- Closes the open side of an actuator's gear room and steadies the free tip of the motor's worm shaft.
- Datum: the wheel's centre, projected on the housing's rim; y rearward, z up, depth inward.
- Rim: y −27.8 to 26, z −21.3 to 30, corners R8.5 at the upper rear, R4 at the lower rear, R2.5 in front.
- Opening inside it: y −24.8 to 7.5, z −18.3 to 27; above z 17.2 it runs back to y 23. In front of y −16 it reaches up to z 28.6, which leaves 1.4 mm of rim there. The 6 mm screw bosses stand in it.
- Seal: sponge ring 3 mm wide along the rim, 1.5 mm thick, to be squeezed to 1 mm.
- Screws: ST2.9, countersunk, at (y, z) −13, 24.5; 19.4, 24.4; −22, −15.5; 9.3, −15.5, in bosses level with the rim.
- Shaft tip: 5 mm, at y 0, z 19, in a sintered bush 8 x 5 mm, 0.5 to 5.5 mm deep. Side load up to 70 N.
- Wheel: 33.6 mm across, 10 mm wide; its axis runs along y, 17.2 mm deep.
- IP54; 30,000 a year.

The shaft tip needs a stiff, well-placed seat, so the plate is moulded in PA6-GF30. Inside the seal it is 2.9 mm thick and rests straight on the housing's bosses. That fixes the sponge at 1 mm however hard the screws are driven. Over the seal 1.9 mm remain. At the top, in front of y −16, the rim backs only 1.4 mm of the sponge's 3 mm width. That is the seal's weak spot, and the IP54 test has to show that it keeps water out; if it doesn't, the housing's opening must stop at z 27 there too.

A lip 2 mm deep, in five lengths, centres the plate in the opening with 0.1 mm of play, and with it the bush.

The bush sits in a 12 mm boss, pressed in by 0.06 mm. A rim 0.8 mm high is then staked over it with a hot tool, down to a 6.6 mm opening, so that it can't creep out toward the gears. The rim has plastic for a lip about 0.6 mm thick, not the 0.8 mm drawn; that is still enough to hold the bush. The boss just clears the wheel. A 3 mm notch at the upper rear corner lets a screwdriver prise the plate off.

The model, in build123d:

```python
"""Side plate. From the brief's datum, X is its y, Y its z, and Z points outward, so depths are negative."""

import math
from build123d import *

FRONT_AT = 28
REAR = 26
BOTTOM = -21.5
TOP = 30
WALL, FRONT_WALL = 3, 3.2
REAR_ROUND, HEEL_ROUND, EDGE_ROUND = 8, 4, 2
BLOCK_Y = 7.5
PLATE_SCREWS = [(-13, 24.5), (19.4, 24.4), (-22, -15.5), (9.3, -15.5)]  # (y, z)
CLEAR_SMALL = 3.2
GASKET_WIDTH = 3
SPONGE_FITTED = 1  # the side gasket is sponge, soft enough to leave the plate flat between its screws
PLATE_THICK = 2.9
NOTCH_D, NOTCH_AT = 3, (23.8, 27.8)  # for prising the plate off
LIP, LIP_WALL = 2, 1.5
BUSH_D, BUSH_LENGTH, BUSH_FLOOR = 8, 5, 0.5  # sintered bush 5 x 8 x 5 at the worm's tip
STAKE, STAKE_BORE = 0.8, 6.6  # lip over that bush
CENTRES = 19
JOURNAL_D = 5
DOWN = (Align.CENTER, Align.CENTER, Align.MAX)
UP = (Align.CENTER, Align.CENTER, Align.MIN)


def patch(u0, u1, v0, v1, radius=0.0):
    """A rectangle by its sides."""
    with BuildSketch() as area:
        with Locations(((u0 + u1) / 2, (v0 + v1) / 2)):
            if radius:
                RectangleRounded(u1 - u0, v1 - v0, radius)
            else:
                Rectangle(u1 - u0, v1 - v0)
    return area.sketch


def plate_outline(shrink=0.0):
    """The housing's rim, in (y, z)."""
    with BuildSketch() as outline:
        add(patch(-FRONT_AT + 0.2 + shrink, REAR - shrink, BOTTOM + 0.2 + shrink, TOP - shrink))
        front, rear = outline.vertices().group_by(Axis.X)
        low, high = rear.sort_by(Axis.Y)
        fillet(high, REAR_ROUND + 0.5 - shrink)
        fillet(low, max(HEEL_ROUND - shrink, 1))
        fillet(front, max(EDGE_ROUND + 0.5 - shrink, 1))
    return outline.sketch


def side_plate_moulding():
    with BuildPart() as plate:
        extrude(Plane.XY.offset(SPONGE_FITTED) * plate_outline(), PLATE_THICK - SPONGE_FITTED, taper=2)
        fillet(plate.faces().sort_by(Axis.Z)[-1].edges(), 0.8)
        extrude(plate_outline(GASKET_WIDTH + 0.1), SPONGE_FITTED)  # seats on the bosses, inside the gasket
        with BuildSketch():
            for y, z in PLATE_SCREWS:
                with Locations((y, z + math.copysign(2, z))):
                    SlotOverall(CLEAR_SMALL + 4.4, CLEAR_SMALL + 0.4, rotation=90)
        extrude(amount=SPONGE_FITTED, mode=Mode.SUBTRACT)
        with BuildSketch():  # lip that sets the plate in the opening
            y0, y1, z0, z1 = FRONT_WALL - FRONT_AT + 0.1, BLOCK_Y - 0.1, BOTTOM + FRONT_WALL + 0.1, TOP - WALL - 0.1
            add(patch(y0, y0 + LIP_WALL, -11, 21))
            add(patch(y1 - LIP_WALL, y1, -11, 8))
            add(patch(-17, 3, z0, z0 + LIP_WALL))
            add(patch(-9, -5, z1 - LIP_WALL, z1))
            add(patch(5, 15, z1 - LIP_WALL, z1))
        extrude(amount=-LIP, taper=3)
        with Locations((0, CENTRES)):  # boss of the worm's tip bush
            Cone(BUSH_D / 2 + 1.8, BUSH_D / 2 + 2, BUSH_FLOOR + BUSH_LENGTH + STAKE, align=DOWN)
            with Locations((0, 0, -BUSH_FLOOR)):
                Cylinder((BUSH_D - 0.06) / 2, BUSH_LENGTH + STAKE, align=DOWN, mode=Mode.SUBTRACT)
            with Locations((0, 0, 0.5)):
                Cylinder(JOURNAL_D / 2 + 0.5, 1, align=DOWN, mode=Mode.SUBTRACT)
        with Locations(*[(y, z, PLATE_THICK) for y, z in PLATE_SCREWS]):
            CounterSinkHole(CLEAR_SMALL / 2, 2.9, PLATE_THICK, 90)
        with Locations((*NOTCH_AT, SPONGE_FITTED)):
            Cone(NOTCH_D / 2, NOTCH_D / 2 + 0.1, PLATE_THICK, align=UP, mode=Mode.SUBTRACT)
    return plate.part


with BuildPart() as plate:
    add(side_plate_moulding())
    with BuildSketch(Plane.XY.offset(-BUSH_FLOOR - BUSH_LENGTH)):  # lip, heat-staked over the bush
        with Locations((0, CENTRES)):
            Circle(BUSH_D / 2 + 0.5)
            Circle(STAKE_BORE / 2, mode=Mode.SUBTRACT)
    extrude(amount=-STAKE)

result = plate.part
```
